A soft plastic conduit, 40 mm outside, brings air hoses and sensor leads into the back of a robot's hollow wrist. Each time the wrist bends, it draws the conduit up to 230 mm through a guide further back. Your part fixes the conduit's end to the wrist housing, against pull and twist.

The housing offers a flat face square to the conduit's axis, with a 57 mm opening and three M4 threads, all 38 mm from the axis: one above, one below and one to the left. To the right, a wall rises 26.5 mm from the axis. Elsewhere the face reaches out to about 52 mm. Expect coolant, chips and knocks from machine doors. 1,500 a year, please.

Everything but the hold on the conduit fits in one flat plate, so it needs no mould. It is cut by laser from 6 mm acetal sheet. The sheet is coloured right through, so there is no paint for chips to scratch off, and coolant doesn't harm it.

The bore is 39.4 mm and pinches the 40 mm conduit by 0.3 mm all round. That leaves the way open for the hoses, but by itself it doesn't hold the conduit. If the conduit has a 2 mm wall of 30 MPa stiffness, the pinch presses with 30 × 0.3/20 × 2/20 = 0.045 MPa on 740 mm², and at a friction of 0.3 that holds only 10 N. So a stainless steel ring is ordered with each plate: 6 mm long, 1 mm thick and 36 mm outside, as wide as the free bore of that conduit. It is a piece of its own, and the program below draws only the plate. Pressed into the conduit's end within the plate, before the plate is screwed on, it backs the wall, which is then nipped by the full 0.3 mm: 30 × 0.3/2 = 4.5 MPa, or about 1,000 N of hold before the plastic relaxes. Against twist that gives 1,000 × 0.0197 = 20 N m. The ring leaves a way of 34 mm for the hoses and leads, and its edges are tumbled round to spare them. Ring and conduit must end flush with the plate's front, for the wrist's turning flange starts 1 mm beyond it. The 2 mm wall is assumed, so measure the conduit before the rings are ordered: another wall needs another ring.

The outline follows the housing. It stops 25 mm from the axis on the right, 1.5 mm short of the wall, and rounds off inside the edge of the face elsewhere. Three 4.5 mm holes match the threads, each with at least 5.7 mm of plastic outside it. Large corner radii leave no sharp corner for a door's edge to catch, though the plate's rim still stands 6 mm proud of the face.

CAD program (build123d, mm):

```python
"""Conduit cuff. x runs along the conduit's axis into the wrist, y to the left and z up; the housing's face lies at x = 21."""

from math import acos, cos, radians, sin, tan
from build123d import *

CLEAR = {3: 3.4, 4: 4.5, 5: 5.5, 6: 6.6, 8: 9, 10: 11, 12: 13.5, 16: 18}
WRIST_REAR = 21


def outline(corners):
    """A face through corners (x, y) or (x, y, radius)."""
    points = [Vector(c[0], c[1]) for c in corners]
    turns = []
    for k, corner in enumerate(corners):
        here, radius = points[k], corner[2] if len(corner) > 2 else 0
        if not radius:
            turns.append([here])
            continue
        back, on = (points[k - 1] - here).normalized(), (points[(k + 1) % len(points)] - here).normalized()
        half = acos(back.dot(on)) / 2
        crown = here + (back + on).normalized() * (radius / sin(half) - radius)
        turns.append([here + back * (radius / tan(half)), crown, here + on * (radius / tan(half))])
    edges = []
    for turn, following in zip(turns, turns[1:] + turns[:1]):
        if len(turn) == 3:
            edges.append(Edge.make_three_point_arc(*turn))
        edges.append(Edge.make_line(turn[-1], following[0]))
    return Face(Wire(edges))


def across(x):
    """The y-z plane at that x."""
    return Plane.YZ.offset(x)


def polar(radius, angle):
    return radius * cos(radians(angle)), radius * sin(radians(angle))


CUFF_SCREWS = [polar(38, a) for a in (-90, 0, 90)]
CUFF_T = 6
CUFF_BORE = 39.4  # nips the conduit's wall against a separate steel ring, 36 outside, 1 thick and 6 long

with BuildPart() as cuff:
    with BuildSketch(across(WRIST_REAR - CUFF_T)):
        add(outline([(-25, -30, 6), (-6, -46, 8), (24, -46, 30), (47, -18, 30), (47, 18, 30), (24, 46, 30), (-6, 46, 8), (-25, 30, 6)]))
        Circle(CUFF_BORE / 2, mode=Mode.SUBTRACT)
        with Locations(CUFF_SCREWS):
            Circle(CLEAR[4] / 2, mode=Mode.SUBTRACT)
    extrude(amount=CUFF_T)

result = cuff.part
```
